A spraying drone needs a 10 litre pesticide tank, 6,000 a year, slung between its legs. The datum is the machine's centre, level with four bracket shelves on which the tank rests; x is sideways and y toward the nose. Each shelf takes an M4 bolt at x = ±170, y = ±75.6, in a steel sleeve 10 mm wide and 5 mm long. The 20 mm legs cross that level at x = ±203, and folded arms hang 290 mm from the centre, 30° either side of nose and tail. A battery tray lies on top, 41.5 mm up, on M4 screws at x = ±118, y = -85 and 95; straps 25 mm wide pass under it at y = -35 and 55. Below hang a pump on four M4 screws, 62 x 40 mm apart, and a flow meter on two. Two cable clips take one screw each, and a radar may be added on the tail. An 80 mm filler and a 40 mm outlet are needed. Liquid, packs and tray weigh 14.5 kg, and landings reach 3 g.

HDPE resists pesticides, and blow moulding makes the hollow body in one shot. The mean wall is 3.4 mm.

The tank is 366 mm wide, to pass between the legs, and 494 mm long, with its corners cut back from the folded arms. The mould pinches four 5 mm ears at the waist. In a 3 g landing each carries 14.5 x 9.81 x 3 / 4 = 107 N on average, besides its share of the tank itself. The load's centre lies about 17 mm toward the nose, so each front ear carries 107 x (1 + 17 / 75.6) = 131 N.

The floor falls from tail, sides and nose to a flat round the outlet, so little liquid stays behind. Two channels across the top, 5 mm deep, let the straps pass.

No screw may pierce the wall. Sixteen blind pockets, 5.7 mm wide and 9.5 mm deep, take heat-set M4 inserts for tray, pump, meter and cable clips, with four spare. The ten for pump, clips and spares lie askew to the mould's opening, so their pins must draw back before it opens. The holes for the two necks are cut afterwards, since the necks are welded on. The blow needle leaves a hole in the nose, below the level of a full load; it is drilled out to 12 mm for a welded plug. As drawn, this would leak: the hole runs onto the nose's rounded lower edge, where the wall falls back 4 mm, so a flat plug can't seat. The needle must enter from the top instead, within the circle that is cut out for the filler neck, and the nose stays whole.

A blown wall thins where it stretches round pockets, so the first tank should be cut open at the pump and its inserts pulled.

CAD program (FreeCAD, mm):

```python
"""Tank. z = 0 is the ground, 322.5 mm below the bracket shelves; x and y start at the machine's centre."""

import FreeCAD as App
import Part
from FreeCAD import Vector
from math import cos, radians, sin, tan


def sind(angle):
    return sin(radians(angle))


def cosd(angle):
    return cos(radians(angle))


def tand(angle):
    return tan(radians(angle))


def polar(radius, angle, z=0):
    return Vector(radius * cosd(angle), radius * sind(angle), z)


SIDES = (1, -1)
CORE_DRAFT = 0.6
NODE_R = 262  # centre to a corner of the drone's triangular frame, which places the legs
SIDE_R = NODE_R / 2
CROSS_Y = SIDE_R * tand(30)
TANK_BLEND, TANK_WAIST, TANK_TOP, TANK_FLOOR = 12, 325, 364, 242
TANK_WALL = 3.4  # the mean: a blown wall is thinner at its blends
TANK_SIDES = [(-90, 220), (-60, 228), (-25, 210), (0, 186), (25, 206), (40, 216), (90, 280)]  # bearing and distance of each facet at the waist
TANK_LEAN, TANK_SHOULDER, SHOULDER_LEAN, TANK_BAND = 20, 348, 50, 3  # an upright band blunts the waist
BELLY_Y, BELLY_SLOPE, BILGE_X, BILGE_SLOPE, BOW_Y, BOW_SLOPE = 28, 13, 76, 35, 140, 30
EAR_X = 170
EAR_T = 5
EAR_SLEEVE = 10
POCKET_X = 178
POCKET_R = 20
POCKET_FLARE = 12
FILLER_Y = 196
FILLER_D = 80
SUMP_Y = 85
SUMP_D = 40
NECK_WALL = 5
NEEDLE_D = 12
CHANNEL_W, CHANNEL_DEEP, CHANNEL_FLANK = 30, 5, 25  # the battery straps pass under the tray here
TANK_INSERT_L = 8
INSERT_POCKET = 9.5
INSERT_HOLE = 5.7  # the hole for an M4 heat-set insert, drafted from a pocket's floor: the hot knurls sink into its wall
SPARE_X, SPARE_Z = 42.5, (338, 355)  # four more on the tail, for a radar
TRAY_SCREWS = [(side * 118, y) for y in (-85, 95) for side in SIDES]
STRAP_Y = (-35, 55)
PUMP_Y = -125
PUMP_SCREWS = [(side * 31, y) for y in (-40, 0) for side in SIDES]
METER_AT = (50, 69)
METER_SCREWS = [(16, 16), (-16, -16)]


def facing(origin, way):
    return App.Placement(origin, App.Rotation(Vector(0, 0, 1), way))


def outline(points, blend=()):
    """A face within these corners; blend: (corner, radius) pairs."""
    radii = dict(blend)
    corners = []
    for i, corner in enumerate(points):
        if i in radii:
            before = (points[i - 1] - corner).normalize()
            after = (points[(i + 1) % len(points)] - corner).normalize()
            half = before.getAngle(after) / 2
            start = corner + before * (radii[i] / tan(half))
            end = corner + after * (radii[i] / tan(half))
            middle = corner + (before + after).normalize() * (radii[i] / sin(half) - radii[i])
            corners.append((start, middle, end))
        else:
            corners.append((corner,))
    edges = []
    for i, corner in enumerate(corners):
        edges.append(Part.makeLine(corners[i - 1][-1], corner[0]))
        if len(corner) == 3:
            edges.append(Part.Arc(*corner).toShape())
    return Part.Face(Part.Wire(edges))


def turned(profile, seat=App.Placement(), blend=()):
    """A (radius, height) outline revolved about the seat's normal; blend: (corner, radius) pairs."""
    face = outline([Vector(r, 0, z) for r, z in profile], blend)
    return face.revolve(Vector(0, 0, 0), Vector(0, 0, 1), 360).transformed(seat.toMatrix())


def drilled(seat, d, depth):
    """The cutter for a jig-drilled hole, down from its seat."""
    core = d / 2
    return turned([(0, 0), (core, 0), (core, -depth), (0, -depth - 0.6 * core)], seat)


def faceted(facets, blend, inset):
    """A convex body within these (point, outward normal) facets, all edges blended; inset moves its skin inward."""
    body = Part.makeBox(2000, 2000, 2000, Vector(-1000, -1000, -1000))
    below = Part.makeBox(6000, 6000, 6000, Vector(-3000, -3000, -6000))
    for point, normal in facets:
        body = body.common(below.transformed(facing(point - normal * blend, normal).toMatrix()))
    return body.Solids[0].makeOffsetShape(blend - inset, 1e-4, inter=True)


def facet(bearing, distance, z, rise):
    """A facet that looks toward the bearing, its normal rising by so many degrees."""
    return polar(distance, bearing, z), polar(cosd(rise), bearing, sind(rise))


TANK_FACETS = [*TANK_SIDES, *((180 - bearing, distance) for bearing, distance in TANK_SIDES[1:-1])]
BELLY = App.Placement(Vector(0, PUMP_Y, TANK_FLOOR + (BELLY_Y - PUMP_Y) * tand(BELLY_SLOPE)),
                      App.Rotation(Vector(1, 0, 0), -BELLY_SLOPE) * App.Rotation(Vector(0, 1, 0), 180))
METER_SEAT = App.Placement(Vector(*METER_AT, TANK_FLOOR), App.Rotation(Vector(0, 1, 0), 180))
EARS = [(sx * EAR_X, sy * CROSS_Y) for sx in SIDES for sy in (sx, -sx)]


def flank(index, along, z=TANK_WAIST):
    """A seat on one side of the tank: on the band at its waist, above that, or on its shoulder."""
    bearing, distance = TANK_SIDES[index]
    rise = 0 if z == TANK_WAIST else TANK_LEAN if z < TANK_SHOULDER else SHOULDER_LEAN
    back = (min(z, TANK_SHOULDER) - TANK_WAIST) * tand(TANK_LEAN) + max(z - TANK_SHOULDER, 0) * tand(SHOULDER_LEAN)
    point, normal = facet(bearing, distance - max(back, TANK_BAND), z, rise)
    return facing(point + polar(along, bearing + 90), normal)


def shifted(seat, x, y):
    return seat * App.Placement(Vector(x, y, 0), App.Rotation())


TRAY_SEATS = [facing(Vector(x, y, TANK_TOP), Vector(0, 0, 1)) for x, y in TRAY_SCREWS]
PUMP_SEATS = [shifted(BELLY, x, y) for x, y in PUMP_SCREWS]
METER_SEATS = [shifted(METER_SEAT, x, y) for x, y in METER_SCREWS]
CLIP_SEATS = [flank(0, 0), flank(1, 0)]
TANK_INSERTS = [*TRAY_SEATS, *PUMP_SEATS, *METER_SEATS, *CLIP_SEATS, *(flank(0, side * SPARE_X, z) for z in SPARE_Z for side in SIDES)]
NECKS = [(facing(Vector(0, FILLER_Y, TANK_TOP), Vector(0, 0, 1)), FILLER_D),
         (facing(Vector(0, SUMP_Y, TANK_FLOOR), Vector(0, 0, -1)), SUMP_D)]
NEEDLE = flank(-1, 0)
TANK_HOLES = [(NEEDLE, NEEDLE_D, TANK_WALL + 2),
              *((foot, d - NECK_WALL, TANK_WALL + 1) for foot, d in NECKS),
              *((facing(Vector(x, y, TANK_WAIST + EAR_T / 2), Vector(0, 0, 1)), EAR_SLEEVE, EAR_T + 1) for x, y in EARS)]


def strap_channel(y, inset):
    bed = CHANNEL_W / 2 + inset * tand(CHANNEL_FLANK / 2)
    rim = bed + CHANNEL_DEEP / tand(CHANNEL_FLANK)
    half = [(bed, -CHANNEL_DEEP), (rim, 0), (rim + 5, 0), (rim + 5, 1)]
    profile = [*half, *((-across, z) for across, z in half[::-1])]
    top, bottom = TANK_BLEND - inset, TANK_BLEND / 2 + inset
    face = outline([Vector(-POCKET_X, y + across, TANK_TOP - inset + z) for across, z in profile],
                   blend=[(0, bottom), (1, top), (6, top), (7, bottom)])
    return face.extrude(Vector(2 * POCKET_X, 0, 0))


def tank_body(inset):
    shoulder = (TANK_SHOULDER - TANK_WAIST) * tand(TANK_LEAN)
    facets = [facet(bearing, distance, TANK_WAIST, side * TANK_LEAN) for bearing, distance in TANK_FACETS for side in SIDES]
    facets += [facet(bearing, distance - TANK_BAND, TANK_WAIST, 0) for bearing, distance in TANK_FACETS]
    facets += [facet(bearing, distance - shoulder, TANK_SHOULDER, SHOULDER_LEAN) for bearing, distance in TANK_FACETS]
    facets += [facet(bearing, distance, TANK_FLOOR, slope - 90)
               for bearing, distance, slope in ((-90, -BELLY_Y, BELLY_SLOPE), (0, BILGE_X, BILGE_SLOPE), (180, BILGE_X, BILGE_SLOPE), (90, BOW_Y, BOW_SLOPE), (0, 0, 0))]
    web = 0 if inset else EAR_T / 2  # the mould pinches four ears shut
    radius = POCKET_R + inset / cosd(POCKET_FLARE)
    body = faceted([*facets, facet(0, 0, TANK_TOP, 90)], TANK_BLEND, inset)

    pocket = [(0, web), (radius + web * tand(POCKET_FLARE), web), (radius + 70 * tand(POCKET_FLARE), 70), (0, 70)]
    for side in SIDES:
        pockets = []
        for x, y in EARS:
            out = x / EAR_X  # each pocket's seam lies on its open side
            seat = App.Placement(Vector(out * POCKET_X, y, TANK_WAIST), App.Rotation())
            pockets.append(turned([(out * r, side * z) for r, z in pocket], seat))
        body = body.cut(pockets)

    for y in STRAP_Y:
        body = body.cut(strap_channel(y, inset))
    body = body.removeSplitter()

    r, floor = INSERT_HOLE / 2 + inset, -INSERT_POCKET - inset
    lean = (1 - floor) * tand(CORE_DRAFT)
    profile = [(0, floor), (r, floor), (r + lean, 1), (0, 1)]
    return body.cut([turned(profile, seat, blend=[(1, INSERT_POCKET - TANK_INSERT_L + inset)]) for seat in TANK_INSERTS])


tank = tank_body(0).cut(tank_body(TANK_WALL))
tank = tank.cut([drilled(*hole) for hole in TANK_HOLES])

result = tank
Part.show(result)
```
